One part on a piston rod's line must push two gripper jaws apart and pull them together. Datum: middle of its underside, jaws closed, Z towards the fingers.

- Jaws, at +X and −X: each has a T-slot along a ramp 42° from Z, sloping down and outward. Square to the ramp from the datum, its lips lie from 6.3 to 10 mm with a 6 mm gap, and the slot behind them from 10 to 14 mm, 12 wide.
- Travel 8.9 mm up. There the lips still cover 7.4 mm of ramp.
- Room: channel floor at Z −0.5, cover at Z 18.7.
- Bush: 11 mm bore from Z −12.5 to −0.6, bearing on its upper 8.1 mm. A quad ring in it, at Z −10.2, seals the rod.
- Piston: 11 mm socket, floor at Z −31, M5 screw from below; the joint must hold 7 bar.
- Pull up to 1,180 N; side load 1,180 / tan 42° = 1,310 N when one jaw stops first and takes the whole pull.
- Greased, 10 million cycles. 1,500 a year.

Pushing and pulling on one ramp calls for T-shaped wings: their backs open the jaws and their undersides pull on the lips. The wings are 11.5 mm wide on a 5 mm web. With the jaws open, each ramp takes 1,180 / 2 / sin 42° = 882 N on 7.4 × 5.5 mm, or 22 MPa. When one jaw stops first, its ramp takes the whole pull, at 43 MPa.

Wings and rod are one piece, so no joint sits where the side load bends it. The rod bends most inside the bush: taken to the middle of the bearing, 1,310 N × 16.6 mm on a 10.94 mm rod gives at most 169 MPa.

The rod is turned from 40 mm bar of 16MnCr5 and the wings are milled. Case-hardening gives a hard face over a tough core. Rod and ramps are ground, then hard-chromed. Each wing face has 0.06 mm of play before plating. The 9.5 mm height leaves 0.3 mm under the cover at full travel. A recess in the rod's end takes a 5.5 × 1 mm O-ring round the screw.

The part in CadQuery (millimetres):

```python
"""Wedge hook."""

from math import cos, radians, sin, tan
import cadquery as cq

BODY_L = 63
RAMP = 42  # degrees from the piston's axis
WEDGE_H, WEDGE_W, WEB_W = 9.5, 11.5, 5
HUB = 6
WING_IN = 10
WING_OUT = 14
WING_PLAY, WING_TIP, ROOT_R = 0.06, 0.6, 0.5  # play on each face, for a T-slot that stays as hardened
ROD_D, ROD_L, ROD_PLAY, ROD_LEAD = 11, 31, 0.06, 0.6  # 0.04 of play once plated
PITCH = {2.5: 0.45, 3: 0.5, 4: 0.7, 5: 0.8}
POINT = tan(radians(20)) / 2  # height of a 140 degree drill point for each mm of diameter
BOTH = (1, -1)
UP_RAMP = {i: (-i * sin(radians(RAMP)), 0, cos(radians(RAMP))) for i in BOTH}
ROD_THREAD = (5, 10, 13)  # diameter, depth, drilled depth
ROD_GLAND = (7.8, 0.8)  # diameter, depth


def ramp_x(u, z):
    """Where the ramp that lies u from the wedge's origin passes height z."""
    return (u - z * sin(radians(RAMP))) / cos(radians(RAMP))


back = WING_OUT - WING_PLAY
tip = ramp_x(back, WING_TIP)
side = [(tip, 0), (tip, WING_TIP), (ramp_x(back, WEDGE_H), WEDGE_H)]
p = (
    cq.Workplane("XZ")
    .polyline(side + [(-x, z) for x, z in reversed(side)])
    .close()
    .extrude(WEDGE_W, both=True)
)

# Rod, with a radius at its root and a lead-in for its seal; then the two flats
p = p.union(cq.Workplane("XY").circle((ROD_D - ROD_PLAY) / 2).extrude(-ROD_L))
p = p.edges("%CIRCLE").edges(">Z").fillet(ROOT_R)
p = p.faces("<Z").edges().chamfer(ROD_LEAD)
p = p.cut(
    cq.Workplane("XY")
    .pushPoints([(0, j * WEDGE_W) for j in BOTH])
    .box(BODY_L, WEDGE_W, ROD_L)
)

# Grooves for the jaws' lips leave two T-shaped wings
groove_l = WING_IN + WING_PLAY - HUB
grooves = (
    cq.Sketch()
    .push([(HUB + groove_l / 2, j * (WEB_W + WEDGE_W) / 2) for j in BOTH])
    .rect(groove_l, WEDGE_W)
    .reset()
    .vertices()
    .fillet(ROOT_R)
)
for i in BOTH:
    ramp = cq.Plane((0, 0, 0), (i * cos(radians(RAMP)), 0, sin(radians(RAMP))), UP_RAMP[i])
    p = p.cut(cq.Workplane(ramp).placeSketch(grooves).extrude(2 * WEDGE_H, both=True))

# Threaded hole and gland in the rod's end
d, depth, drilled = ROD_THREAD
gland_d, gland_depth = ROD_GLAND
drill_d = d - PITCH[d]
p = p.cut(
    cq.Workplane("XZ", origin=(0, 0, -ROD_L))
    .polyline(
        [
            (0, 0),
            (gland_d / 2, 0),
            (gland_d / 2, gland_depth),
            (d / 2, gland_depth),
            (d / 2, depth),
            (drill_d / 2, depth),
            (drill_d / 2, drilled),
            (0, drilled + drill_d * POINT),
        ]
    )
    .close()
    .revolve(360, (0, 0), (0, 1))
)

result = p
```
